A thumb rests on the side of a multi-tool's handle, beside the front pivot, and needs a surface that doesn't slip along the handle.

- The part is glued into a trapezoidal pocket in a painted aluminium scale. At its floor the pocket is 15.8 mm long on one side, 9.2 on the other and 10.5 high, with corners of about 2 mm radius.
- The pocket is 1.4 mm deep, and the part must not stand above its rim.
- In the middle of the floor is a well 3 mm across and 0.6 deep, free for any mark left by manufacture.
- Pivot oil and threadlocker may reach it from 5 mm away.
- Sweat and pocket wear; 60,000 a year.

Oil and threadlocker decide the material: glass-filled nylon, PA6-GF30, bears both, and it moulds cheaply. The pad is 15.4 and 9 mm long on its two sides and 10.2 mm high, which leaves a narrow gap for glue all round. At 1.2 mm thick it sits 0.2 mm below the rim, so a film of glue can't lift it proud.

Thirteen V grooves run across the handle, at right angles to the way the thumb would slip. They are 1 mm apart and 0.25 mm deep, leaving 0.95 mm beneath, so the wall stays nearly even. They open toward the front face, along the mould's pull. The gate goes in the middle of the back, where the well hides its mark.

The model, in FreeCAD:

```python
"""Pad."""

import math

import FreeCAD as App
import Part
from FreeCAD import Vector

DRAFT = 2
PAD = [(-7.7, -5.1), (7.7, -5.1), (4.5, 5.1), (-4.5, 5.1)]
PAD_R = 2
PAD_T = 1.2
RIB_PITCH = 1
RIB_H = 0.25

Z = Vector(0, 0, 1)


def ribs(z, count):
    """V grooves along y in a face at height z."""
    profile = Part.makePolygon([
        Vector(0, -8, z - RIB_H),
        Vector(1.6 * RIB_H, -8, z + 0.05),
        Vector(-1.6 * RIB_H, -8, z + 0.05),
        Vector(0, -8, z - RIB_H),
    ])
    groove = Part.Face(profile).extrude(Vector(0, 16, 0))
    return Part.makeCompound([
        groove.translated(Vector((i - (count - 1) / 2) * RIB_PITCH, 0, 0))
        for i in range(count)
    ])


def drafted_prism(points, radius, height, draft):
    """Prism on a counterclockwise convex outline with rounded corners, narrowing upwards."""
    corners = [Vector(x, y, 0) for x, y in points]
    count = len(corners)
    normals = [
        (corners[(i + 1) % count] - corners[i]).normalize().cross(Z)
        for i in range(count)
    ]
    top_radius = radius - height * math.tan(math.radians(draft))

    # centre, first line and last line of each conical corner
    cones = []
    for i in range(count):
        n1, n2 = normals[i - 1], normals[i]
        center = corners[i] - (n1 + n2) * (radius / (1 + n1.dot(n2)))
        start, end = [
            (center + n * radius, center + n * top_radius + Z * height)
            for n in (n1, n2)
        ]
        cones.append((center, start, end))

    # each corner, then the flat side that follows it
    faces = []
    for i in range(count):
        center, start, end = cones[i]
        following = cones[(i + 1) % count][1]
        angle = math.degrees(normals[i - 1].getAngle(normals[i]))
        faces.append(Part.LineSegment(*start).toShape().revolve(center, Z, angle))
        faces.append(Part.Face(Part.makePolygon(
            [end[0], following[0], following[1], end[1], end[0]]
        )))

    # bottom and top
    caps = []
    for z in (0, height):
        edges = [
            e for f in faces for e in f.Edges if abs(e.CenterOfMass.z - z) < 1e-6
        ]
        caps.append(Part.Face(Part.Wire(edges)))

    return Part.makeSolid(Part.makeShell(faces + caps))


pad = drafted_prism(PAD, PAD_R, PAD_T, DRAFT)
pad = pad.cut(ribs(PAD_T, 13))

result = pad
Part.show(result)
```
